A burst 1.5 litre bottle must not run out of a delivery robot's bay while it stands level. This part dams the mouth of the bay, and keeps goods off the door.

- The bay is an ABS tub, moulded over a core that leaves through its mouth. Inside the mouth it is 299.2 wide with 13 mm bottom corners; it narrows by 0.6 degrees a side toward the back, and its floor rises by as much. It is about 367 deep.
- Nothing may stand ahead of the tub's front edge, which is straight to 130 mm either side of the middle and then curves back at a radius of 45.
- Light beams, 5 mm wide, fall to the floor about 9 mm behind that edge; keep tall walls ahead of them.
- The upper bay's door opens downward, and its edge then stands 27 mm above the floor at the mouth. The lower bay's door opens upward; ahead of that mouth lies only a sill, 1 mm below the floor. Goods should slide into either bay without catching on the dam.
- The joint must be watertight. 2,000 a year, two per robot.

Moulded into the tub, the dam would lock its core in the mouth. It is therefore a separate moulding, in ABS like the tub, so that both can be joined with solvent cement.

A wall 2.5 mm thick and 20 mm high crosses the mouth and follows the curve of its front edge. In the upper bay it stays 7 mm below the open door's edge, so goods pass over it. In the lower bay it stands 21 mm above the sill, and goods that are slid in catch on it: they must be lifted over. A lower dam would not cure that, since one for 1.5 litres would still be 16 mm high. What must change is the sill: it must rise by 22 mm, to 1 mm above the dam, and both doors, which come down toward it, must be 22 mm shorter at the foot. Goods then slide in over the sill. Behind it the tray is about 364 mm long, 295 wide and 18 deep on average, since the floor rises toward the back. That is 1.9 litres. On a 1 in 10 slope toward the door it holds only about half a litre; a dam that held 1.5 litres there would be about 34 mm high, and stand in the way of the goods.

A bare edge would give the cement almost no area. A flange, 1.6 to 2 mm thick, runs back behind the wall along the floor, by 11 mm, and up both sides, where the wall's curve leaves it about 7 mm, with 0.2 mm of play for the cement to fill. It lies flat under the light beams, while the wall stays ahead of them.

The part in CadQuery (millimetres):

```python
"""Bay lip. A dam from wall to wall, cemented into the tub's mouth by its flange; it holds back 1.9 litres, and keeps the goods clear of the doors.
The tub's front edge lies at y = -220, and its floor there at z = 8.9; +y leads into the bay."""

import math
import cadquery as cq

DRAFT = 0.6  # degrees
SLOPE = math.tan(math.radians(DRAFT))
HALF_W, HALF_D, CORNER_R = 205, 250, 75
BAY_W, BAY_H, BAY_R, TUB_WALL, LINER_WALL = 305, 245, 16, 2.9, 2.5
LINER_INSET = 30
LINER_LIFT = 6
LIP_H, LIP_INSET, LIP_BACK, LIP_FLANGE, LIP_PLAY = 20, 30.5, -206, 2, 0.2
TUB_FRONT = LINER_INSET - HALF_D - 1


def window(y, way, inset, taper):
    """A tapered plug with rounded corners, set in from the tub's outside, from y along way (1 or -1)."""
    plane = cq.Plane(origin=(0, y, LINER_LIFT + BAY_H / 2), xDir=(1, 0, 0), normal=(0, way, 0))
    outline = cq.Sketch().rect(BAY_W - 2 * inset, BAY_H - 2 * inset).vertices().fillet(BAY_R - inset)
    return cq.Workplane(plane).placeSketch(outline).extrude(LIP_BACK - TUB_FRONT, taper=taper)


def column(inset):
    """The body's outline, set in by inset, over the bay's height."""
    return (
        cq.Workplane("XY")
        .rect(2 * (HALF_W - inset), 2 * (HALF_D - inset))
        .extrude(BAY_H)
        .edges("|Z")
        .fillet(CORNER_R - inset)
    )


top = LINER_LIFT + TUB_WALL + LIP_H
hollow = window(LIP_BACK, -1, TUB_WALL + LIP_FLANGE, 1).intersect(column(LIP_INSET + LINER_WALL))
profile = (
    cq.Workplane("YZ")
    .polyline([(TUB_FRONT, 0), (LIP_BACK, 0), (LIP_BACK, top - (LIP_BACK - TUB_FRONT) * SLOPE), (TUB_FRONT, top)])
    .close()
    .extrude(300, both=True)
)
lip = (
    window(TUB_FRONT, 1, TUB_WALL + LIP_PLAY, DRAFT)
    .intersect(column(LIP_INSET))
    .intersect(profile)
    .cut(hollow)
)

result = lip
```
